- Carries one end of the chain shaft that swings a robot's arm. One end of the shaft sits in a gearbox, the other in a ball bearing; the same part should serve both.
- Datum: the shaft's axis; x forward, z up.
- Gearbox: face 44.5 mm square, pilot 28.535 mm across and 4 mm long, four M5 threads on a 50.8 mm circle at 45°.
- Bearing: 28.575 mm outside, flange 31.1 mm.
- Support: the side of a rail 25.4 mm high, centreline at z = -37, with 5.1 mm holes every 12.7 mm, one at x = -12.6.
- Load at the motor's peak: 985 N forward from the chain at each end; at the gearbox also 32 N m, either way round.
- Indoors, with shocks; 4 a year.

One bore has to fit two neighbours. At 28.563 mm it presses lightly on the bearing and lets the gearbox's pilot slide in with 0.03 mm. A laser can't hold that, so it cuts the outline of the 6 mm 6061 plate and leaves the bore small. Bore and holes are then finished on the mill from one zero.

A head of 33 mm radius takes the four M5 screws, in 5.5 mm holes. They pass the torque on with 32 / 0.0254 / 4 = 315 N each.

At worst the chain's pull and the gearbox's torque tip the plate the same way: 985 x 0.037 + 32 = 68 N m. Four rivets spread over 140 mm hold it, and the worst carries about 510 N. This is why the foot, 169 mm long, reaches well out on both sides of the shaft. Four windows save weight. One spare 5.1 mm hole lies beside the bore.

The model, in CadQuery:

```python
"""Gearbox bracket, drawn flat: the shaft's axis is the origin, x is forward, and y is the brief's z.
Ends, windows and holes are given in the robot's own x and height, in which the shaft lies at COUNTER, and are then shifted."""

import math
import cadquery as cq

CLEAR = {3: 3.4, 4: 4.5, 5: 5.5, 6: 6.6}
RIVET_HOLE = 5.1
HEX = 12.7
HEX_BEARING = (HEX, 28.575, 7.95, 31.1, 1.6)  # FR8 with a hexagon bore
PRESS = 0.012
HEX_BORE = HEX_BEARING[1] - PRESS
MOTOR_BCD = 50.8
FRAME_Z = 99
TUBE_H = 50.8
FRAME_TOP = FRAME_Z + TUBE_H
GRID = 12.7
RAIL = 25.4
RAIL_Z = FRAME_TOP + RAIL / 2


def polar(r, angle, about=(0, 0)):
    return about[0] + r * math.cos(math.radians(angle)), about[1] + r * math.sin(math.radians(angle))


def heading(a, b):
    return math.degrees(math.atan2(b[1] - a[1], b[0] - a[0]))


def chain_radius(teeth):
    return CHAIN_PITCH / 2 / math.sin(math.pi / teeth)


def centres(n1, n2, teeth, radius, pitch):
    """Centre distance at which a belt or chain of so many pitches is taut."""
    c = teeth * pitch / 2
    for _ in range(40):
        a = math.asin((radius(n1) - radius(n2)) / c)
        c = (teeth - n1 * (0.5 + a / math.pi) - n2 * (0.5 - a / math.pi)) * pitch / (2 * math.cos(a))
    return c


CHAIN_PITCH = 6.35
PIVOT = (232.5, 212)
BIG_N = 48
SMALL_N = 16
CHAIN_N = 114
CHAIN_C = centres(BIG_N, SMALL_N, CHAIN_N, chain_radius, CHAIN_PITCH)
COUNTER_DROP = 12.5
COUNTER = (PIVOT[0] - math.sqrt(CHAIN_C**2 - COUNTER_DROP**2), PIVOT[1] - COUNTER_DROP)
BRACKET_T = 6
GEAR_BRACKET_R, GEAR_BRACKET_ENDS = 33, ((-89, 166), (80, 166))
GEAR_RIVETS = (-6 * GRID, -3 * GRID, GRID, 5 * GRID)
GEAR_SPARE_HOLE = (13, 205)
GEAR_WINDOWS = (((-9, 171, 3), (34, 171, 3), (15, 197, 5), (-3, 201, 3), (0, 184, 6)),
                ((38, 171, 2), (64, 171, 2), (25, 197, 3)),
                ((-41, 220, 1.5), (-10, 220, 1.5), (-25.5, 228, 12)),
                ((-78, 171, 3), (-50, 171, 3), (-52, 203, 3)))
GEARBOX_SCREWS = [polar(MOTOR_BCD / 2, a) for a in range(45, 360, 90)]


def around(circles):
    """The outline of a taut band, led anticlockwise round circles (x, y, r); it passes inside those with r < 0."""
    runs = []
    for (x0, y0, r0), (x1, y1, r1) in zip(circles, [*circles[1:], circles[0]]):
        normal = heading((x0, y0), (x1, y1)) - math.degrees(math.acos((r0 - r1) / math.dist((x0, y0), (x1, y1))))
        runs.append((polar(r0, normal, (x0, y0)), polar(r1, normal, (x1, y1)), normal))
    outline = cq.Workplane("XY", origin=(-COUNTER[0], -COUNTER[1], 0)).moveTo(*runs[-1][1])
    for (x, y, r), (_, arrive, before), (leave, end, after) in zip(circles, [runs[-1], *runs], runs):
        if math.dist(arrive, leave) > 1e-6:
            turn = (after - before) % 360 if r > 0 else -((before - after) % 360)
            outline = outline.threePointArc(polar(r, before + turn / 2, (x, y)), leave)
        outline = outline.lineTo(*end)
    return outline.close()


def rounded(corners):
    """A polygon through corners (x, y, r), each rounded with its own radius."""
    if sum(a[0] * b[1] - b[0] * a[1] for a, b in zip(corners, [*corners[1:], corners[0]])) < 0:
        corners = corners[::-1]
    circles = []
    for a, b, c in zip([corners[-1], *corners], corners, [*corners[1:], corners[0]]):
        turn = (heading(b, c) - heading(a, b) + 180) % 360 - 180
        r = math.copysign(b[2], turn)
        circles.append((*polar(r / math.cos(math.radians(turn / 2)), heading(a, b) + turn / 2 + 90, b), r))
    return around(circles)


hole_sets = [
    ([COUNTER], HEX_BORE),
    ([(COUNTER[0] + x, COUNTER[1] + z) for x, z in GEARBOX_SCREWS], CLEAR[5]),
    ([*[(x, RAIL_Z) for x in GEAR_RIVETS], GEAR_SPARE_HOLE], RIVET_HOLE),
]

(x0, z0), (x1, z1) = GEAR_BRACKET_ENDS
plate = around([
    (x0 + 3, FRAME_TOP + 3, 3),
    (x1 - 3, FRAME_TOP + 3, 3),
    (x1 - 5, z1 - 3, 5),
    (*COUNTER, GEAR_BRACKET_R),
    (x0 + 5, z0 - 3, 5),
]).extrude(BRACKET_T)

for window in GEAR_WINDOWS:
    plate = plate.cut(rounded(window).extrude(BRACKET_T))

for points, d in hole_sets:
    plate = plate.pushPoints(points).circle(d / 2).cutBlind(BRACKET_T)

result = plate
```
